If a gas hose is torn off, this needle must shut the regulator's nozzle from below. In normal use a pad above the nozzle holds it open. Heights are from the nozzle's lower edge.

- Nozzle: 3.0 mm bore, up to a lip at +2.5 mm. Under it is a 5.5 mm round room down to −8.5 mm, in which the needle must run straight.
- Pad: on the lip when shut; about 1.2 mm above it after a hose failure, when it must no longer touch the needle.
- Seal: a rubber ring, 1.3 mm bore, 3.9 mm outside, 1.2 mm high, that needs holding and backing. When shut, its back lies at −1.0 mm.
- Spring: 3.4 mm outside, 2.9 mm inside, standing on a filter at −12.2 mm, with its top at −7.5 mm when shut. It pushes with 0.3 to 0.45 N.
- At least 4.5 mm² for gas past the needle in the room.
- A fault can press the shut seal with 11 N.
- LPG, −20 to +50 °C; 300,000 a year.

The needle must be guided by the wall while gas flows past the same wall. Square brass bar does both: 4 mm across flats, with corners turned to 5.3 mm, runs in the 5.5 mm room and leaves about 8 mm² open. One chucking makes the whole piece.

The tip is 1.8 mm thick and stands 0.95 mm above the lip when shut. The closing pad therefore pushes the needle 0.95 mm open, and a pad raised 1.2 mm clears it.

The seal sits in a neck 1.3 mm thick and 1.2 mm long, under the thicker tip. A 3.9 mm shoulder backs its full width against the 11 N.

Below the body, a 2.6 mm tail, 2.6 mm long, keeps the spring centred. With the needle fully down it still ends 1.2 mm above the filter.

The part in CadQuery (millimetres):

```python
"""Needle, tip up. z = 0 is the shoulder that backs the seal: when shut, it lies 1.0 mm below the nozzle's lower edge."""

from math import radians, tan
import cadquery as cq

PIVOT_Z = 62.5
LEVER_T = 3
ORIFICE_D = 3
BLOCK_TOP = 57
PAD_T = 1.5
NEEDLE_D, NEEDLE_NECK, NEEDLE_HEAD, NEEDLE_SEAL_T, NEEDLE_SEAL_CONE = 1.8, 1.3, 3.9, 1.2, 20
NEEDLE_SQUARE, NEEDLE_GUIDE_D, NEEDLE_BODY_L, NEEDLE_TAIL_D, NEEDLE_TAIL_L = 4, 5.3, 6.5, 2.6, 2.6
NEEDLE_STROKE = 0.95
SEAT_H = PIVOT_Z - LEVER_T / 2 - PAD_T - BLOCK_TOP
NEEDLE_Z = BLOCK_TOP - NEEDLE_SEAL_T + (ORIFICE_D - NEEDLE_D) / 2 * tan(radians(NEEDLE_SEAL_CONE))

NEEDLE_TIP, NEEDLE_END = BLOCK_TOP + SEAT_H + NEEDLE_STROKE - NEEDLE_Z, -NEEDLE_BODY_L - NEEDLE_TAIL_L
NEEDLE_PROFILE = [
    (0, NEEDLE_TIP),
    (0.3, NEEDLE_TIP),
    (NEEDLE_D / 2, NEEDLE_TIP - 0.2),
    (NEEDLE_D / 2, NEEDLE_SEAL_T),
    (NEEDLE_NECK / 2, NEEDLE_SEAL_T),
    (NEEDLE_NECK / 2, 0),
    (NEEDLE_HEAD / 2, 0),
    (NEEDLE_HEAD / 2, -0.5),
    (NEEDLE_GUIDE_D / 2, -1.3),
    (NEEDLE_GUIDE_D / 2, -NEEDLE_BODY_L),
    (NEEDLE_TAIL_D / 2, -NEEDLE_BODY_L),
    (NEEDLE_TAIL_D / 2, NEEDLE_END),
    (0, NEEDLE_END),
]

needle = (
    cq.Workplane("XZ")
    .polyline(NEEDLE_PROFILE)
    .close()
    .revolve(360, (0, 0, 0), (0, 1, 0))
    .intersect(cq.Workplane("XY").box(NEEDLE_SQUARE, NEEDLE_SQUARE, -2 * NEEDLE_END))
)

result = needle
```
